- Forms one flank, a quarter of the cylindrical middle of an air-filled display hull, and passes air to a hollow pod fixed on its outside.
- Datum: the cylinder's front edge, on the flank's middle line. The inside radius is 800 mm and the rear edge lies 1,117 mm aft.
- The nose and tail skins reach 15 mm under the two end edges.
- The top and belly panels meet it 45° above and below the middle line, with 12 mm seam allowances turned inwards.
- The pod's open root covers the middle line from 580 mm aft to past the rear edge. From 800 mm aft it is open at least 170 mm up and down.
- One duct of 100 mm bore feeds the whole hull.
- Pressure: 400 Pa at most. Indoors, where only flame-retardant cloth is accepted.
- 20 a year.

The panel must hold 400 Pa and let air through without throttling it. Hoop tension is 400 × 0.8 = 320 N/m, only 1.3 MPa in 0.25 mm flame-retardant coated polyester.

A cylinder curves one way, so the whole quarter is laser-cut as one flat piece, 1,257 mm round the arc plus allowances. Gores would only add leaking seams.

A 12 mm allowance turns in along each straight side. It stops 16 mm short of both ends, which leaves the 15 mm laps of nose and tail lying flat.

Two plain Ø100 holes sit on the middle line, 817 and 997 mm aft, both inside the pod's open root. Together they have twice the duct's area, so the pod fills freely even if all the air goes its way. 80 mm of cloth stays between them.

The part in CadQuery (millimetres):

```python
"""Barrel side panel. X runs aft along the cylinder's axis, with the front edge at X = 783; the flank's middle line lies on top, at Z = 800."""

import cadquery as cq
from math import asin, atan2, cos, degrees, hypot, radians, sin, sqrt

CLOTH = 0.25  # flame-retardant polyurethane-coated polyester, 125 g/m2
ALLOWANCE, LAP = 12, 15  # plain seams turn inside, ring seams lap
FOLD_LAND = 0.5  # straight cloth between a fold and a curve
RUN_OUT = 20
HULL_R = 800
CROWN_R, KNUCKLE_R = 850, 780
TAIL_X = 1900
NOSE_L = CROWN_R - sqrt((CROWN_R - KNUCKLE_R) ** 2 - (HULL_R - KNUCKLE_R) ** 2)
PORT_XS = (1600, 1780)
PORT_D = 100


def polar(r, angle):
    return cq.Vector(r * cos(radians(angle)), r * sin(radians(angle)))


def contour(sketch, at, heading, steps):
    """Tangent lines and arcs, and the point and heading at which they end."""
    for size, turn in steps:
        if turn:
            side = 90 if turn > 0 else -90
            center = at + polar(size, heading + side)
            middle = center + polar(size, heading - side + turn / 2)
            at = center + polar(size, heading - side + turn)
            sketch = sketch.threePointArc((middle.x, middle.y), (at.x, at.y))
        else:
            at = at + polar(size, heading)
            sketch = sketch.lineTo(at.x, at.y)
        heading += turn
    return sketch, at, heading


def folded(workplane, plan, thickness):
    """The section of a folded strip."""
    start, heading, steps = plan
    under = [(size + thickness * (turn > 0), turn) for size, turn in steps]
    over = [(size + thickness * (turn < 0), -turn) for size, turn in reversed(steps)]
    sketch, at, heading = contour(workplane.moveTo(start.x, start.y), start, heading, under)
    sketch, at, _ = contour(sketch, at, heading + 90, [(thickness, 0)])
    sketch, _, _ = contour(sketch, at, heading + 180, over)
    return sketch.close()


def barrel_plan():
    """A quarter of the barrel, with an allowance turned in on each side."""
    arm = HULL_R - CLOTH
    short = degrees(atan2(FOLD_LAND, arm) + asin(2 * CLOTH / hypot(arm, FOLD_LAND)))
    edge = [(ALLOWANCE, 0), (CLOTH, 90 + short), (FOLD_LAND, 0)]
    return polar(arm * cos(radians(short)) + FOLD_LAND * sin(radians(short)) - ALLOWANCE, 45), 45, [*edge, (HULL_R, 90 - 2 * short), *edge[::-1]]


part = folded(cq.Workplane("YZ", origin=(NOSE_L, 0, 0)), barrel_plan(), CLOTH).extrude(TAIL_X - NOSE_L)

for x in (NOSE_L, TAIL_X):  # the allowances stop short of the laps
    for side in (-45, 45):
        part = part.cut(
            cq.Workplane("XY")
            .box(2 * (LAP + 1), 2 * (2 * CLOTH + FOLD_LAND / 2), 4 * ALLOWANCE)
            .translate((x, 0, HULL_R))
            .rotate((0, 0, 0), (1, 0, 0), side)
        )

ports = (
    cq.Workplane("XY", origin=(0, 0, HULL_R))
    .pushPoints([(x, 0) for x in PORT_XS])
    .circle(PORT_D / 2)
    .extrude(RUN_OUT / 2, both=True)
)

result = part.cut(ports)
```
